Each 10.5 kV terminal of an outdoor transformer needs an insulating body that brings a 12.7 mm stem through the earthed cover, in air above and oil below, with at least 120 mm of air to earth and a 75 kV impulse withstand. Heights count from the sealing face on a gasket: the cover's hole is 74 mm and its underside 23 mm down, while a split clamp with a 102 mm recess and a 66 mm lip bears 20 mm up, over a 1 mm cushion, and ends at 30 mm. A 30 mm seal closes the head round the stem, a 22 mm wide washer under the foot, which keys the stem, must be kept from turning, and trapped air must be able to rise out; 450 a year, with no money for moulds.

Porcelain withstands weather, hot oil and surface discharge. It is turned from clay, so it needs no mould, then glazed, fired and ground where it seals.

The head stands at 240 mm, 210 mm above the earthed clamp. Five sheds add about 270 mm of surface. They alternate between 130 and 108 mm, so water dripping off a wide shed misses the narrow one below.

The shoulder is 98 mm across and 20 mm high, for gasket and clamp. The 70 mm tail clears the cover's hole by 2 mm and reaches 115 mm down. Three grooves, 5 mm deep, lengthen the surface path in the oil and leave 17 mm of wall, as in the body.

The 26 mm bore narrows through a cone to a 15 mm throat, which steadies the stem and leaves no ledge to trap air. A slot 23 mm wide and 4 mm deep across the foot keys the washer, so the stem cannot turn when its terminal is tightened.

The model, in OpenSCAD:

```openscad
// LV porcelain.

$fn = 144;
eps = 0.01;
ARC_STEP = 6;  // degrees per facet of the profile's arcs

SHOULDER_H = 20;
SHOULDER_ROUND = 2;
SHED_TIP = 6.5;
SHED_ROUND = 2.5;
SHED_CROWN = 10;  // the top shed's crown rises at this angle
THROAT_D = 15;
THROAT_L = 35;
THROAT_CONE = 15;
TAIL_BEVEL = 3;
TAIL_GROOVE = 5;
TAIL_GROOVE_R = 8;
TAIL_GROOVE_PITCH = 24;
TAIL_WASHER_W = 26;
TAIL_WASHER_CORNER = 4;
TAIL_KEY = 4;  // the tail washer lies so deep in the foot's slot
KEY_PLAY = 1;

body = 60 / 2;
shoulder = 98 / 2;
tail = 70 / 2;
tail_l = 115;
grooves = 3;
bore = 26 / 2;
neck = 38 / 2;
top = 240;
sheds = 5;
shed_from = 96;
shed_pitch = 29;
shed_d = [130, 108];
shed_root = 10;
droop = 4;

foot = -tail_l;
tail_washer_width = min(2 * bore - TAIL_WASHER_CORNER, TAIL_WASHER_W);
crown = shed_from + (sheds - 1) * shed_pitch + shed_root + (body - neck) * tan(SHED_CROWN);

function xy(p) = [p.x, p.y];
function unit(v) = v / norm(v);

// Points of an arc from angle a to angle b; skip leaves out points at both ends
function arc(c, r, a, b, skip = 0) =
    let (n = max(1, ceil(abs(b - a) / ARC_STEP)))
    [for (i = [skip : n - skip]) let (t = a + (b - a) * i / n) c + r * [cos(t), sin(t)]];

// The corner p between its neighbours a and b, rounded with radius r
function corner(a, p, b, r) =
    let (
        u = unit(a - p),
        v = unit(b - p),
        half = acos(u * v) / 2,
        c = p + unit(u + v) * r / sin(half),
        start = p + u * r / tan(half) - c,
        from = atan2(start.y, start.x),
        turn = sign(cross(p - a, b - p)) * (180 - 2 * half)
    )
    arc(c, r, from, from + turn);

// Each point of the outline is [x, z, radius]
function rounded(points) =
    let (n = len(points))
    [for (i = [0 : n - 1])
        let (p = points[i])
        each p.z == 0
            ? [xy(p)]
            : corner(xy(points[(i + n - 1) % n]), xy(p), xy(points[(i + 1) % n]), p.z)];

// A groove in the tail at height z, with rounded lips
function groove(z) =
    let (
        x = tail - TAIL_GROOVE + TAIL_GROOVE_R,
        lip = tail - SHED_ROUND,
        rise = sqrt(pow(TAIL_GROOVE_R + SHED_ROUND, 2) - pow(x - lip, 2)),
        a = atan2(rise, x - lip)
    )
    concat(
        arc([lip, z - rise], SHED_ROUND, 0, a),
        arc([x, z], TAIL_GROOVE_R, 180 + a, 180 - a, skip = 1),
        arc([lip, z + rise], SHED_ROUND, -a, 0)
    );

function shed(k) =
    let (
        z = shed_from + k * shed_pitch,
        tip = shed_d[k % 2] / 2,
        drip = z - (tip - body) * tan(droop)
    )
    [
        [body, z, SHED_ROUND],
        [tip, drip, SHED_ROUND],
        [tip, drip + SHED_TIP, SHED_ROUND],
        [body, z + shed_root, SHED_ROUND]
    ];

outline = [
    [bore, foot, 0],
    [tail - TAIL_BEVEL, foot, 0],
    [tail, foot + TAIL_BEVEL, 0],
    // they lengthen the creepage in the oil
    for (k = [0 : grooves - 1])
        for (p = groove(foot + (k + 1) * TAIL_GROOVE_PITCH)) [p.x, p.y, 0],
    [tail, 0, 0],
    [shoulder, 0, 0],
    [shoulder, SHOULDER_H, SHOULDER_ROUND],
    [body, SHOULDER_H, SHOULDER_ROUND],
    for (k = [0 : sheds - 1]) each shed(k),
    [neck, crown, SHED_ROUND],
    [neck, top, 0],
    [THROAT_D / 2, top, 0],
    [THROAT_D / 2, top - THROAT_L, 0],
    [bore, top - THROAT_L - THROAT_CONE, 0]
];

difference() {
    rotate_extrude()
        polygon(rounded(outline));

    // the slot that keys the tail washer
    translate([-2 * tail, -(tail_washer_width + KEY_PLAY) / 2, foot - eps])
        cube([4 * tail, tail_washer_width + KEY_PLAY, TAIL_KEY + eps]);
}
```
